At the tail of a grapple jaw a 35 mm pin passes through a 12 mm cheek plate. Next to the cheek, on the same pin, swings a timing bar whose near face is 16 mm from the cheek's inner face. Something must fill that space so that the bar cannot wander along the pin, with about 1 mm of play, and must help the cheek to carry the pin, which loads this end with up to 90 kN when the cylinder is locked. The cheek's nearest edge is 34.7 mm from the pin's axis. One is needed per head, 150 a year.

On its own, the cheek would bear with 90,000 / (35 x 12) = 214 MPa, and the bore would soon wear oval. A ring welded to its inner face solves both tasks. It is 15 mm long, which leaves the bar its 1 mm and makes the pin's seat 27 mm long, so the pressure drops to 95 MPa.

I turn it from S355, which welds well to the harder cheek. The outside is 60 mm: a wall of 12.5 mm, and 4.7 mm left to the cheek's edge for a fillet weld. The 35 mm bore is finished together with the cheek's after welding, so that the pin finds one straight hole. All edges have a 0.5 mm chamfer.

The part in OpenSCAD (millimetres):

```openscad
// Front tail boss.

$fn = 96;

LEAD = 0.5;  // lead-in of bores
BIG_PIN = 35;
NEAR_IN = 97;
FAR_IN = 112;
BOSS_D = 60;

d = BOSS_D;
bore = BIG_PIN;
length = FAR_IN - NEAR_IN;

module boss() {
    rotate_extrude()
        polygon([
            [bore / 2 + LEAD, 0],
            [d / 2 - LEAD, 0],
            [d / 2, LEAD],
            [d / 2, length - LEAD],
            [d / 2 - LEAD, length],
            [bore / 2 + LEAD, length],
            [bore / 2, length - LEAD],
            [bore / 2, LEAD]
        ]);
}

boss();
```
